A caster on our robot hangs from a bridge between two posts, and this note is about that bridge. The robot has four, so the yearly need is 600.

From the caster's axis: the posts stand 66 mm to each side, 14 mm across, with M6 threads in their ends. The caster has an M10 stem that rises 16 mm above its round seat of 28 mm; the nut on top is 8.4 mm high and must be fully engaged. The seat and the posts' ends lie in one plane, 82 mm above the floor.

One caster may carry 220 N, with 100 N sideways at the floor. Its wheel swivels all the way round, and meets the floor 20 mm from the caster's axis. The robot's scanner must stay level, so keep the sag at the caster under 0.5 mm. Dry indoor use, out of sight.

Everything the bridge touches lies in one plane, so it can be a flat laser-cut bar with three holes, tumbled to take off the edges. No bend or machining is needed.

The stem sets the thickness: 16 mm less the 8.4 mm nut leaves 7.6 mm at most. I take 6 mm aluminium. The width is 30 mm, enough to cover the caster's 28 mm seat.

The weakest section is at the 11 mm stem hole, (30 − 11) × 6² / 6 = 114 mm³. The upright load gives 220 × 132 / 4 = 7,260 N mm, or 64 MPa. A sideways push along the bridge adds 100 × 82 / 2 = 4,100 N mm, or 36 MPa. With the wheel trailing along the bridge, the upright load acts 20 mm off the axis and adds 220 × 20 / 2 = 2,200 N mm, or 19 MPa. The total of 119 MPa is well under the yield of 6061-T6. Sag under 220 N is about 0.3 mm.

The ends are rounded about the 6.6 mm screw holes, which leaves no corners near the harness.

CAD program (CadQuery, mm):

```python
"""Caster bridge."""

import cadquery as cq

CLEAR = {3: 3.4, 4: 4.5, 5: 5.5, 6: 6.6, 8: 9, 10: 11}  # clearance holes


def both(x, y):
    return [(x, -y), (x, y)]


BRIDGE_T = 6
BRIDGE_W = 30
POST_SPAN = 66

bridge = (
    cq.Workplane("XY")
    .slot2D(2 * POST_SPAN + BRIDGE_W, BRIDGE_W, 90)
    .extrude(BRIDGE_T)
    .cut(cq.Workplane("XY").circle(CLEAR[10] / 2).extrude(BRIDGE_T))
    .cut(
        cq.Workplane("XY")
        .pushPoints(both(0, POST_SPAN))
        .circle(CLEAR[6] / 2)
        .extrude(BRIDGE_T)
    )
)

result = bridge
```
